- Wearing surface on the painted steel deck of one building module. People walk on it, and breaker trucks roll over it.
- Datum: the middle of the module, with x across the building and y along it.
- The deck below supports it everywhere, and has M5 threads at (-150, -800) and (150, 800) mm.
- The next modules' sheets begin beyond the joints at y = ±1,125 mm.
- An earth bar 5 mm thick stands on the deck itself, centred on x = 2,115 mm. The walls begin at x = ±2,150 mm.
- Switchgear cubicles stand on the sheet along the +x side.
- Three cables of 70 mm diameter rise at x = 2,000 mm and y = 562.5, -187.5 and -937.5 mm. Each has a floor seal of 150 mm diameter glued to the sheet.
- Indoors, +5 to +45 °C.
- Needed: 40 a year.

The deck carries the load, so this sheet only has to wear well. Aluminium needs no paint that boots and rollers would rub off. At 1.2 mm it weighs about 30 kg, where steel would weigh 89 kg.

It is laser-cut flat, 4,200 x 2,246 mm. The width ends at x = 2,100 mm, 12.5 mm short of the earth bar, so that the bar can be welded to the deck. The length leaves 2 mm to each joint, and so 4 mm between neighbouring sheets. Over 40 K the sheet grows 2,246 x 40 x 0.000011 = 1 mm more than the steel below, which that gap takes.

The three 110 mm cable holes leave 20 mm round each cable, and 20 mm of sheet under the seal's rim for the glue. Two 5.5 mm holes take the M5 screws. They lie in the aisle, where a hex key reaches them with the cubicles in place.

The model, in CadQuery:

```python
"""Fourth tread sheet."""

import cadquery as cq

MODULE = 2250
MODULES = 6
HALF_M = MODULE / 2
HALF_L = MODULES * MODULE / 2
MODULE_Y = [-HALF_L + HALF_M + i * MODULE for i in range(MODULES)]
CLEAR = {5: 5.5, 6: 6.6, 8: 9, 10: 11, 12: 13.5, 16: 17.5}  # clearance holes by screw size
TREAD_T = 1.2
TREAD_HALF, TREAD_SCREWS = 2100, [(-150, -800), (150, 800)]
ENTRY_MODULES = (1, 4)
BAY = 750
WIDE_BAY = 1125
FILLER = 375
AISLE = 1700
ROW_START = MODULE_Y[ENTRY_MODULES[1]] + WIDE_BAY / 2  # each incomer stands under its line entry
LONG_ROW_X = [WIDE_BAY / 2, *[WIDE_BAY + (i + 0.5) * BAY for i in range(7)], 1.5 * WIDE_BAY + 7 * BAY + FILLER]
TAIL_Y = 1130
CABLE_Y = TAIL_Y + 20
CABLE_HOLE = 110
CABLE_X = AISLE / 2 + CABLE_Y

module = 3

# The two middle modules have a hole through the floor under each feeder
CABLE_HOLES = [(CABLE_X, ROW_START - x - MODULE_Y[module]) for x in LONG_ROW_X[2:5]]

result = (
    cq.Workplane("XY")
    .rect(2 * TREAD_HALF, MODULE - 4)
    .pushPoints(TREAD_SCREWS)
    .circle(CLEAR[5] / 2)
    .pushPoints(CABLE_HOLES)
    .circle(CABLE_HOLE / 2)
    .extrude(TREAD_T)  # the mill's rolled tread pattern is left off
)
```
